An artificial hand's thumb swings about an upright axis, z, and this piece joins its parts: a 6 mm shaft on that axis, a gear sector whose top is at z 1 out to a radius of 11.5 mm, the thumb's drive housing and the thumb's first bone. The housing, 14 mm wide with a 10 mm channel, stands over the axis from z 1 up, and its screw ends at z 5.5; the bone has a tongue 9.6 mm wide and hinges on a 3 mm cross pin at y −25, z 23, with a 2 mm pin for a link and springs at y −29.9, z 20.2 (y runs toward the palm). The thumb tip, at y −43, z 91, takes 12 N from the front or the side, and all these parts must turn as one; 300 a year.

Several parts meet here at set distances, so the carrier is one milled piece. I choose 7075 aluminium because its fork has thin cheeks.

The foot is 9.9 mm wide, to fit the housing's 10 mm channel, and reaches from z 1 to 5, which leaves 0.5 mm under the drive screw. Two 2 mm cross pins, at y 0 and 4.6, join it to the housing. The first also passes through the shaft, and so holds the carrier down on it. A 2 mm dowel hole at y −5.2 locks the gear sector to the foot.

From the foot a 14 mm wide arm leans out to the hinge. Above z 9.5 it is slotted 10 mm wide for the bone's tongue, with a 2 mm cheek on each side. A side push of 12 N, 70 mm beyond the hinge, makes 0.84 N m; over cheeks 12 mm apart that is 70 N on each.

The model, in build123d:

```python
"""Thumb carrier. Its foot lies in the thumb's drive housing, its fork carries the first phalanx."""

import math
from build123d import *

KNUCKLE_PIN = 3
LINK_PIN = 2
PRESS = 0.02
LEAD_IN = 0.3
BRACKET_W = 14
CHANNEL_W = 10
CORNER_R = 1.6
SECTOR_Z = -2
SECTOR_T = 3
THUMB_SHAFT_D = 6
FOOT_W = 9.9
FOOT_H = 4
FOOT_PINS = (0, 4.6)
SECTOR_DOWEL_Y = -5.2
HOUSING_BACK_Y = 7
THUMB_PIVOT = (-25, 23)
THUMB_LEVER_R = 5.6
THUMB_ANCHOR_ANGLE = 240
FORK_Y = -8.6
FORK_FLOOR = 9.5
FOOT_STEP_Y = -4.3
FOOT_Z = SECTOR_Z + SECTOR_T
UP = (Align.CENTER, Align.CENTER, Align.MIN)
DOWN = (Align.CENTER, Align.CENTER, Align.MAX)


def polar(r, angle, centre=(0, 0)):
    """A point (y, z) of a digit's side view, at an angle from +z toward +y."""
    return (centre[0] + r * math.sin(math.radians(angle)), centre[1] + r * math.cos(math.radians(angle)))


def pin_hole(at, d, width=None):
    """Cuts a hole across a digit, at a point of its side view, with a lead-in on both faces of that width."""
    with Locations((0, *at)):
        Cylinder(d / 2, 60, rotation=(0, 90, 0), mode=Mode.SUBTRACT)
    if width:
        with Locations(*[Pos(side * width / 2, *at) * Rot(0, 90 * side, 0) for side in (-1, 1)]):
            lead_in(d)


def lead_in(d):
    """Chamfers the mouth of a hole that goes down from the present places."""
    Cone(d / 2, d / 2 + LEAD_IN, LEAD_IN, align=DOWN, mode=Mode.SUBTRACT)


def corners_at(sketch, points):
    return [v for v in sketch.vertices() if any(math.dist((v.X, v.Y), p) < 1e-3 for p in points)]


THUMB_ANCHOR = polar(THUMB_LEVER_R, THUMB_ANCHOR_ANGLE, THUMB_PIVOT)


def carrier_side(heel_r=CORNER_R):
    top, heel = FOOT_Z + FOOT_H, (FORK_Y, FOOT_Z + FOOT_H)
    head = [polar(5.6, 5, THUMB_PIVOT), polar(10.6, 252, THUMB_PIVOT)]
    with BuildSketch() as view:
        Polygon((FORK_Y + 0.5, FOOT_Z), (HOUSING_BACK_Y, FOOT_Z), (HOUSING_BACK_Y, top), heel, (FORK_Y, FORK_FLOOR + 2.5), *head, align=None)
        if heel_r:
            fillet(corners_at(view, [heel]), heel_r)
        fillet(corners_at(view, head), 2.8)
    return view.sketch


with BuildPart() as carrier:
    extrude(Plane.YZ * carrier_side(), BRACKET_W / 2, both=True)
    with Locations(*[(x * (FOOT_W / 2 + 5), FOOT_STEP_Y + 10, 0) for x in (-1, 1)]):
        Box(10, 20, 20, mode=Mode.SUBTRACT)
    with Locations((0, 0, FORK_FLOOR)):
        Box(CHANNEL_W, 100, 40, align=UP, mode=Mode.SUBTRACT)
    Cylinder(THUMB_SHAFT_D / 2, 20, mode=Mode.SUBTRACT)
    with Locations(Pos(0, 0, FOOT_Z) * Rot(180, 0, 0)):
        lead_in(THUMB_SHAFT_D)
    with Locations((0, SECTOR_DOWEL_Y)):
        Cylinder((LINK_PIN - PRESS) / 2, 14, mode=Mode.SUBTRACT)
    for y in FOOT_PINS:
        pin_hole((y, FOOT_Z + FOOT_H / 2), LINK_PIN - PRESS, FOOT_W)
    pin_hole(THUMB_PIVOT, KNUCKLE_PIN - PRESS, BRACKET_W)
    pin_hole(THUMB_ANCHOR, LINK_PIN - PRESS, BRACKET_W)

result = carrier.part
```
